- Permanently closes the water tank in a robot vacuum's ABS bin, and keeps the bin's latch from rising out.
- Datum: robot's centre, x right, y forward; z 0 on the bin's rim.
- Tank opening: x −75 to −27.5, front edge y −42, rear edge an arc of 158.4 mm radius. The rim round it is at least 1.5 mm wide. The bin's outside is at x −77 and y −40; at the rear its face stands up to z 3, at 160.2 mm radius.
- The dust room's lid starts at x −25.6. Round the latch pocket its edge runs at y −144.1 and x 27.4.
- Latch pocket: x ±25.5, behind y −146. The latch's plate pushes up with 3 to 5 N. Its finger cup, 32 mm wide, must pass upward.
- A roof passes over the bin at z 3.5.
- Filler at (−52, −75): a rubber stopper for a 14 mm hole in a 2.5 mm web. Its flange is 19 mm across and 1.8 thick, with a tab reaching 14 mm rearward.
- Holds 0.2 kg of water, tilted or upright.
- 200,000 a year.

The joint has to stay watertight for good, so I weld the lid to the rim ultrasonically. That calls for the bin's own material, ABS, and a flat land all round the opening. It also calls for a ridge that melts: flat on flat, the weld would be patchy and the tank would leak. The ridge under the lid is 0.4 mm high and 0.8 mm wide, and runs unbroken round the tank. It goes on along the strip and back along its far end, which would otherwise hang on a neck 1.2 mm wide beside the notch while the latch pushes it up. A rib 2 mm deep and 1.4 mm thick drops into the tank with 0.3 mm of play and centres the lid for the weld.

The plate is 3 mm thick and stays 0.5 mm below the roof. It covers about half of the wall toward the dust room, and leaves 0.3 mm to that room's lid.

A strip runs on across the latch pocket and stops the latch's plate from rising. A 33 mm notch in it lets the finger cup through.

The stopper lies in a dish 2 mm deep, so its flange is flush. The dish runs 9 mm beyond the tab, for a fingertip. Below it the plate is thickened downward, to keep a web of 2.5 mm for the stopper to grip.

The model, in CadQuery:

```python
"""Tank lid. Here z counts from the floor under the robot; the bin's rim, the brief's z 0, is at 60.2."""

from math import acos, cos, radians, sin, tan
import cadquery as cq

DRAFT = 1
WALL = 2
BIN_X = 77
BIN_FRONT_Y = -40
BIN_RIM_Z = 60.2
BIN_TOP_Z = 63.2
BIN_IN_R = 160.2
PORT_X = 25.5
PORT_SEAT_Y = -146
LATCH_X = 16
LAND = 1.5
FILL = (-52, -75)


def rect(x0, x1, y0, y1, z0, z1, r=0, draft=DRAFT):
    """A block from z0 to z1, narrowing by the draft."""
    sketch = cq.Sketch().rect(x1 - x0, y1 - y0)
    if r:
        sketch = sketch.vertices().fillet(r).reset()
    return (
        cq.Workplane("XY", origin=((x0 + x1) / 2, (y0 + y1) / 2, z0))
        .placeSketch(sketch)
        .extrude(z1 - z0, taper=draft)
    )


def disc(r, z0, z1, draft=DRAFT):
    """A disc round the origin from z0 to z1, narrowing by the draft."""
    h = abs(z1 - z0)
    way = cq.Vector(0, 0, 1 if z1 > z0 else -1)
    return cq.Workplane(obj=cq.Solid.makeCone(r, r - h * tan(radians(draft)), h, cq.Vector(0, 0, z0), way))


def tank_room(grow, z1, draft=DRAFT):
    """The tank's plan, drawn from the rim to z1, which leaves a land all round for the lid's weld."""
    return rect(
        WALL - BIN_X - grow, grow - PORT_X - WALL, -170, BIN_FRONT_Y - WALL + grow,
        BIN_RIM_Z, z1, 2 + grow / 2, draft,
    ).intersect(disc(BIN_IN_R - 0.3 - LAND + grow, BIN_RIM_Z, z1, draft))


def dish(z0, z1, grow=0):
    """A taut band round two circles, with room for a finger at the plug's tab."""
    pitch, r0, r1 = 16, 10.5 + grow, 7 + grow
    a = acos((r0 - r1) / pitch)
    return (
        cq.Workplane("XY", origin=(*FILL, z0))
        .moveTo(-r0 * sin(a), -r0 * cos(a))
        .lineTo(-r1 * sin(a), -pitch - r1 * cos(a))
        .threePointArc((0, -pitch - r1), (r1 * sin(a), -pitch - r1 * cos(a)))
        .lineTo(r0 * sin(a), -r0 * cos(a))
        .threePointArc((0, r0), (-r0 * sin(a), -r0 * cos(a)))
        .close()
        .extrude(z1 - z0, taper=DRAFT)
    )


wall_x = PORT_X + WALL
strip_y = PORT_SEAT_Y + 1.6
heights = (BIN_RIM_Z, BIN_TOP_Z)

# The plate over the tank, and the strip that runs round the latch
plate = (
    rect(-90, 1.6 - wall_x, -175, 0, *heights)
    .union(rect(-40, -LATCH_X - 0.5, -175, strip_y, *heights))
    .union(rect(-40, PORT_X + 1.6, PORT_SEAT_Y + 0.4, strip_y, *heights))
    .union(rect(LATCH_X + 0.5, PORT_X + 1.6, -175, strip_y, *heights))
    .intersect(rect(-BIN_X, BIN_X, -170, BIN_FRONT_Y, *heights, r=3))
    .intersect(disc(BIN_IN_R - 0.1, *heights))
)

rib = tank_room(-0.3, BIN_RIM_Z - 2).cut(tank_room(-1.7, BIN_RIM_Z - 2, -DRAFT))

# The weld's ridge, drawn before it melts into the rim: round the tank, along the strip and back along its far end
ridge_z = BIN_RIM_Z - 0.4
ridge = (
    tank_room(1.2, ridge_z, 40)
    .cut(tank_room(0.4, ridge_z, -40))
    .union(rect(-PORT_X - 1.5, PORT_X + 1.2, PORT_SEAT_Y + 0.6, PORT_SEAT_Y + 1.4, BIN_RIM_Z, ridge_z, draft=40))
    .union(rect(PORT_X + 0.4, PORT_X + 1.2, PORT_SEAT_Y - 11, PORT_SEAT_Y + 1.4, BIN_RIM_Z, ridge_z, draft=40))
)

result = (
    plate.union(rib)
    .union(ridge)
    .union(dish(BIN_RIM_Z, BIN_TOP_Z - 4.5, 2))
    .cut(dish(BIN_TOP_Z, BIN_TOP_Z - 2))
    .cut(cq.Workplane("XY", origin=(*FILL, BIN_TOP_Z - 4.5)).circle(14 / 2).extrude(4.5))
)
```
